- Turns the frame that beats loose powder off a moving film, at 200 rpm.
- Datum: the middle between two walls, whose inner faces are at x = ±335 mm; each is 1.9 mm thick.
- Left: a plain bush of 25.55 mm bore, 12 mm long, on the wall's outer face. A felt ring of 25.2 mm bore seals each wall inside.
- Right: the gear motor's face is at x = 385 mm. Its 8 mm shaft sticks out 15 mm towards the middle and has a flat 3 mm from its axis. The motor's sheet bracket covers its face; the bracket's near side is at x = 383 mm, and its 13.3 mm hole passes only the motor's boss and shaft. The motor supports this end and gives 0.35 N·m.
- The beater frame is a flat sheet, 630 × 90 × 3 mm, with 5.5 mm holes at x = −270, 0 and 270 mm. It may sweep a radius of 52 mm at most.
- Fine adhesive powder all round. 200 needed yearly.

Bush and felts suit 25.4 mm bright bar, so the shaft keeps its stock surface and needs no turning. In 6061 aluminium it weighs about 1 kg, and with the frame on it sags less than 0.1 mm.

It is sawn to 733 mm, which puts its left end 2 mm beyond the bush and its right end 1 mm short of the motor's bracket. An 8 mm bore, 14 mm deep, slides over the motor's shaft. An M4 set screw 6 mm from the end bears on that shaft's flat, so no coupling or second bearing is needed.

A flat milled 11 mm above the axis gives the frame a seat 12.7 mm wide. It is 634 mm long, 2 mm more than the frame at each end. Three M5 threads hold the frame. Its corners then sweep √(45² + 14²) = 47 mm, inside the limit.

CAD program (FreeCAD, mm):

```python
"""Beater shaft."""

import FreeCAD as App
import Part
from FreeCAD import Vector

MOTOR_SHAFT = 8
SHAFT_D, SHAFT_ENDS, SHAFT_BORE, SHAFT_SCREW = 25.4, (-351, 382), 14, 6
BEATER_FLAT = 11
BEATER_L = 630
BEATER_SCREWS = (-270, 0, 270)


def powder_shaft():
    """Its left end runs in a bush; its right end rides on the motor's shaft, under a set screw."""
    shaft = Part.makeCylinder(
        SHAFT_D / 2,
        SHAFT_ENDS[1] - SHAFT_ENDS[0],
        Vector(SHAFT_ENDS[0], 0, 0),
        Vector(1, 0, 0),
    )
    bore = Part.makeCylinder(
        MOTOR_SHAFT / 2, SHAFT_BORE, Vector(SHAFT_ENDS[1], 0, 0), Vector(-1, 0, 0)
    )
    screw = Part.makeCylinder(
        4 / 2, SHAFT_D, Vector(SHAFT_ENDS[1] - SHAFT_SCREW, 0, 0)
    )
    return shaft.cut(bore).cut(screw)


flat = Part.makeBox(
    BEATER_L + 4,
    SHAFT_D,
    SHAFT_D,
    Vector(-(BEATER_L + 4) / 2, -SHAFT_D / 2, BEATER_FLAT),
)
screws = [
    Part.makeCylinder(5 / 2, 2 * SHAFT_D, Vector(x, 0, -SHAFT_D))
    for x in BEATER_SCREWS
]

result = powder_shaft().cut(flat).cut(screws).removeSplitter()
Part.show(result)
```
